A surveillance drone has a round, closed body that carries six arms, and this is its half below the arm plane; there it is joined for good to an upper half 358 mm across. From the body's centre in that plane, six sockets 43.25 mm across lie at 30° and every 60° on, bonded from 287 to 309 mm out and held by M3 screws at 297 mm on their four quarters; two leg brackets bear flat on the outside 53 mm down, within x ±60 and y ±46, with M4 bolts at (±54, ±35), an inner frame takes M4 screws at (±54, ±93), and a flat ring of 1.2 mm sheet with a 292 mm bore is welded inside, 28 mm down, with a tongue into each arm's root. M12 fittings sit at (0, 80) and (-125, 0), 10 mm sockets at (±20, -123) and 6.35 mm antennas at (0, 125) and (125, 0); each arm lifts 80 N at 800 mm, in rain and salt, and 120 are needed a year.

The half must hold six sockets, keep out water and carry bending, so I make it one skin with the stubs drawn in. 5052 welds well and stands salt. In the H32 temper it stretches only about a tenth before it splits, too little for the stubs and their blends, so the half must be pressed from soft 5052-O. The sheet is 1.2 mm thick.

The split runs through the sockets' axes, so each stub is a half-round trough and the press tool pulls straight out. The stubs taper to 46 mm outside, which leaves a bond gap of about 0.18 mm round a socket. Just inside the socket the welded pair sees 80 N x 513 mm = 41 N m over 1,840 mm³, or 22 MPa, a third of the 65 MPa at which soft 5052 yields. At the body's edge the moment is 80 N x 621 mm = 50 N m; there the welded ring and its fellow in the upper half take it out of the thin skin.

The belly is flat to a radius of 95 mm, beyond the brackets' corners at 76 mm, then curves up to stand upright at the seam. A 9 mm blend eases each stub into the body. Holes on the curve are drilled square to the skin, so that flanges seat. The side screw holes fall on the seam, so they are drilled after welding.

The part in FreeCAD (millimetres):

```python
"""Lower shell."""

import math
import FreeCAD as App
import Part
from FreeCAD import Vector

BEARINGS = [150, 90, 30, 330, 270, 210]  # of the six arms, in degrees
M3_CLEAR = 3.4
M4_CLEAR = 4.5
BODY_R, DOME_H = 179, 101
BELLY_H, BELLY_FLAT_R = 53, 95
SHELL, ROOT_GAP = 1.2, 0.15
LEDGE_Z = 48
STUB_END, STUB_D, STUB_LAND, STUB_BLEND = 309, 46, 22, 9
STUB_WAIST, STUB_ROOT = (240, 55), (140, 70)  # distance from the centre, diameter
STUB_SCREW_R = 297
PANEL_HOLE = 12.2
AERIAL_HOLE = 6.5
M8_HOLE = 10.2
VENT_AT, SWITCH_AT, PAYLOAD_SOCKETS_AT = (0, 80), (-125, 0), [(20, -123), (-20, -123)]  # the last two are the sockets for power and for video
AERIALS_AT = [(0, 125), (125, 0)]  # command and video, well apart
LEG_TOP_X = 54
BOLT_Y = 35
BEAM_SCREW_Y = 93
BOLTS = [(x, y) for x in (-LEG_TOP_X, LEG_TOP_X) for y in (-BOLT_Y, BOLT_Y)]

X_AXIS, Z_AXIS = Vector(1, 0, 0), Vector(0, 0, 1)


def on_belly(x, y):
    """The point on the curve of the belly under x and y, and the normal there."""
    r, reach = math.hypot(x, y), BODY_R - BELLY_FLAT_R
    z = -BELLY_H * math.sqrt(1 - ((r - BELLY_FLAT_R) / reach) ** 2)
    slope = (r - BELLY_FLAT_R) / r / reach ** 2
    return Vector(x, y, z), Vector(x * slope, y * slope, z / BELLY_H ** 2).normalize()


def on_flat(x, y):
    """The point on the flat of the belly under x and y, and the normal there."""
    return Vector(x, y, -BELLY_H), Vector(0, 0, -1)


BEAM_SCREWS = [(x, y) for x in (-LEG_TOP_X, LEG_TOP_X) for y in (-BEAM_SCREW_Y, BEAM_SCREW_Y)]
BELLY_HOLES = [*[(on_flat(*at), d) for places, d in ((BOLTS, M4_CLEAR), ([VENT_AT], PANEL_HOLE)) for at in places],
               *[(on_belly(*at), d) for places, d in (([SWITCH_AT], PANEL_HOLE), (PAYLOAD_SOCKETS_AT, M8_HOLE), (AERIALS_AT, AERIAL_HOLE), (BEAM_SCREWS, M4_CLEAR)) for at in places]]


def body_skin(inset=0, past=0):
    """The closed monocoque, inset from its outer face; the stubs run past their ends."""
    ledge, land, end, neck = LEDGE_Z - inset, STUB_END - STUB_LAND, STUB_END + past, inset - STUB_D / 2

    root, waist = [Vector(r, 0, inset - d / 2) for r, d in (STUB_ROOT, STUB_WAIST)]
    flare = Part.BSplineCurve()
    flare.interpolate(Points=[root, waist, Vector(land, 0, neck)],
                      InitialTangent=Vector(1, 0, 0.05), FinalTangent=Vector(1, 0, 0))
    outline = Part.makePolygon([Vector(land, 0, neck), Vector(end, 0, neck), Vector(end, 0, 0), Vector(root.x, 0, 0), root])
    stub = Part.Face(Part.Wire([flare.toShape(), *outline.Edges])).revolve(Vector(), X_AXIS, 360)

    rim = Vector(BODY_R - inset, 0, 0)
    belly = Part.ArcOfEllipse(
        Part.Ellipse(rim, Vector(BELLY_FLAT_R, 0, inset - BELLY_H), Vector(BELLY_FLAT_R, 0, 0)),
        0, math.pi / 2)
    shoulder = Part.ArcOfEllipse(
        Part.Ellipse(rim, Vector(0, 0, DOME_H - inset), Vector(0, 0, 0)),
        0, math.asin(ledge / (DOME_H - inset)))
    outline = Part.makePolygon([shoulder.EndPoint, Vector(0, 0, ledge), Vector(0, 0, inset - BELLY_H), belly.EndPoint])
    section = Part.Face(Part.Wire([belly.toShape(), shoulder.toShape(), *outline.Edges]))
    skin = section.revolve(Vector(), Z_AXIS, 360)

    skin = skin.fuse([stub.rotated(Vector(), Z_AXIS, b) for b in BEARINGS])
    # the curves where the stubs meet the body
    roots = [e for e in skin.Edges
             if isinstance(e.Curve, Part.BSplineCurve)
             and all(math.hypot(v.X, v.Y) < BODY_R + 1 for v in e.Vertexes)]
    return skin.makeFillet(STUB_BLEND + inset, roots)


lower = Part.makeBox(3 * STUB_END, 3 * STUB_END, DOME_H,
                     Vector(-1.5 * STUB_END, -1.5 * STUB_END, -DOME_H - ROOT_GAP / 2))
half = body_skin().cut(body_skin(SHELL, 1)).common(lower).removeSplitter()

stub_screw = Part.makeCylinder(M3_CLEAR / 2, 4 * SHELL, Vector(STUB_SCREW_R, 0, STUB_D / 2 - 2 * SHELL))
holes = [stub_screw.rotated(Vector(), X_AXIS, a).rotated(Vector(), Z_AXIS, b)
         for b in BEARINGS for a in (0, 90, 180, 270)]
for (at, normal), d in BELLY_HOLES:
    holes.append(Part.makeCylinder(d / 2, 4 * SHELL, at - normal * (2 * SHELL), normal))

result = half.cut(holes)
Part.show(result)
```
